- Control panel at the front left of a bench-top printer, read and worked by someone standing or sitting.
- Datum: the display's centre; "down" is along the panel.
- Display: screws on 88 × 65, visible glass 74 × 42, frame 83 × 53.
- Dial bush, 7 diameter: 38 right, 43.5 down. Reset button, 3.4 diameter: 38 right, 56 down.
- Fixed to the front beam only: 40 × 40, its left end, a plastic cap 4 thick, 49 right of the datum, with a slot for M5 nuts along its top. That top is 46.5 plumb below the datum, and the slot 39.5 in front of it.
- A side beam, level with the front beam, runs back from it between 53 and 93 right of the datum.
- The moving bed passes from 131 right of the datum onward.
- Load: 30 N pressed anywhere on the panel.
- Electronics hang behind it from the display's screws.
- 800 a year.

The panel hangs beyond the end of the only beam that can hold it, so twisting governs. One 1.5 mm sheet of HC420LA steel does the work of panel and bracket.

The face, 104 × 105, leans at 45°, which suits both sitting and standing. From its right side a wing folds down 33.8 and then forward into a foot 39 long on the beam, with M5 holes 63 and 82 right of the display's centre. The lower edge folds into an apron whose right side leans against the beam's end, down to 31 below its top. A 30 N press straight down on the left edge, 115 from the nearer screw, is met there by 30 × 115 / 31 = 111 N, instead of twisting the foot alone.

A 30 N press square on the top edge, 82 from the wing's lower end, would be too much for a wing of DC01: 30 × 82 = 2460 N mm on 37 × 1.5² / 6 = 13.9 mm³ makes 177 MPa, and twist brings it to about 240 at the left corner, where DC01 may yield from 140 and stay bent. That corner strains the face still more where it narrows to 31 beside the wing: 30 × 108 = 3240 N mm on 31 × 1.5² / 6 = 11.6 mm³ makes 279 MPa, and about 320 with twist. So the sheet is HC420LA, which yields at 420 or more, 1.3 times that; HC340LA would leave only 6%. It springs back further than DC01, so the press brake bends it further over.

The window is 78 × 51, larger than the glass and smaller than its frame. Dial and button holes are 7.5 and 4.2. It is tumbled and powder coated, as hands touch it.

The model, in FreeCAD:

```python
"""Console, drawn with its face lying flat.
Origin: the middle of the face's lower edge, 63 below the display's centre. X points right, Y up the face and Z out of it."""

import math
import FreeCAD as App
import Part
from FreeCAD import Vector

Y, Z = Vector(0, 1, 0), Vector(0, 0, 1)
SIDES = (-1, 1)  # left, right
CLEAR = {2: 2.6, 2.5: 2.9, 3: 3.4, 4: 4.5, 5: 5.5, 8: 8.5}  # clearance holes
COVER = 1.5  # sheet of HC420LA: DC01 would stay bent after a press on the top edge
BAR = 40
UPRIGHT_X = 275
FRONT_Y = -310
FOOT_H, CAP_T = 25, 4
CROSS_L = 2 * UPRIGHT_X + BAR
DECK = FOOT_H + BAR
CONSOLE_AT, CONSOLE_SLOPE, CONSOLE_W, CONSOLE_L = (-348, -315, 67), 45, 104, 105
WING_Y, WING_X, CONSOLE_SCREWS = 45, (54, 91), (63, 82)
LCD_Y = 63
LCD_HOLES = (88, 65)
LCD_WINDOW = (78, 51)
DIAL_AT = (38, 19.5)
RESET_AT = (38, 7)


def prism(points, way):
    return Part.Face(Part.makePolygon(points + points[:1])).extrude(way)


def hole(part, d, start, way, depth):
    return part.cut(Part.makeCylinder(d / 2, depth, start, way))


def square(pitch, centre=(0, 0)):
    across, along = pitch
    return [(centre[0] + i * across / 2, centre[1] + j * along / 2) for i in SIDES for j in SIDES]


def fold(part, t, a, b, base, way, leg=0):
    """Bends sheet along the outer corner a to b, from the panel that runs along base to the one along way.
    leg adds a plain flange."""
    r = t
    line, half = b - a, base.getAngle(way) / 2
    reach, middle = (r + t) / math.tan(half), (base + way).normalize()
    centre = a + middle * ((r + t) / math.sin(half))
    in_base = (centre - a - base * reach) * (1 / (r + t))
    in_way = (centre - a - way * reach) * (1 / (r + t))
    if leg:
        part = part.fuse(prism([a, a + way * leg, a + way * leg + in_way * t, a + in_way * t], line))
    part = part.cut(prism([a, a + base * reach, centre, a + way * reach], line))
    outer, inner = ([centre - v * k for v in (in_base, middle, in_way)] for k in (r + t, r))
    ring = Part.Wire([
        Part.Arc(*outer).toShape(),
        Part.LineSegment(outer[2], inner[2]).toShape(),
        Part.Arc(*inner[::-1]).toShape(),
        Part.LineSegment(inner[0], outer[0]).toShape(),
    ])
    return part.fuse(Part.Face(ring).extrude(line)).removeSplitter()


SLOPE = math.radians(CONSOLE_SLOPE)
DOWN, FORWARD = Vector(0, -math.sin(SLOPE), -math.cos(SLOPE)), Vector(0, -math.cos(SLOPE), math.sin(SLOPE))  # as the console's face sees them
LCD_SCREWS = square(LCD_HOLES, (0, LCD_Y))
WING_H = CONSOLE_AT[2] + WING_Y * math.sin(SLOPE) - DECK

t, w, apron = COVER, CONSOLE_W / 2, -CROSS_L / 2 - CAP_T - CONSOLE_AT[0]  # the apron's edge leans on the front beam's cap

face = [(-w, 0), (apron, 0), (apron, 3), (w, 3), (w, WING_Y + 3), (WING_X[0], WING_Y + 3), (WING_X[0], WING_Y), (WING_X[1], WING_Y), (WING_X[1], WING_Y + 5), (w, CONSOLE_L), (-w, CONSOLE_L)]
console = prism([Vector(x, y, 0) for x, y in face], Z * -t)
top_corners = [e for e in console.Edges if e.CenterOfMass.y > CONSOLE_L - 0.01 and abs(e.CenterOfMass.z + t / 2) < 0.01]
console = console.makeFillet(4, top_corners)
console = console.cut(Part.makeBox(LCD_WINDOW[0], LCD_WINDOW[1], t, Vector(-LCD_WINDOW[0] / 2, LCD_Y - LCD_WINDOW[1] / 2, -t)))
for x, y in LCD_SCREWS:
    console = hole(console, CLEAR[3], Vector(x, y, -t), Z, t)
for (x, y), d in ((DIAL_AT, 7.5), (RESET_AT, 4.2)):
    console = hole(console, d, Vector(x, y, -t), Z, t)

console = console.fuse(prism([Vector(x, 0, 0) + DOWN * h for x, h in ((-w, 0), (-w, 9), (apron, 33), (apron, 0))], FORWARD * -t))
console = fold(console, t, Vector(-w, 0, 0), Vector(apron, 0, 0), Y, DOWN)

knee = [Vector(x, WING_Y, 0) for x in WING_X]
heel = [p + DOWN * WING_H - FORWARD * t for p in knee]
console = fold(console, t, *knee, Y, DOWN, leg=WING_H)
console = fold(console, t, *heel, DOWN * -1, FORWARD, leg=39)
for x in CONSOLE_SCREWS:
    console = hole(console, CLEAR[5], Vector(x, 0, 0) + DOWN * (CONSOLE_AT[2] - DECK) - FORWARD * (FRONT_Y - CONSOLE_AT[1]), DOWN * -1, t)

result = console
Part.show(result)
```
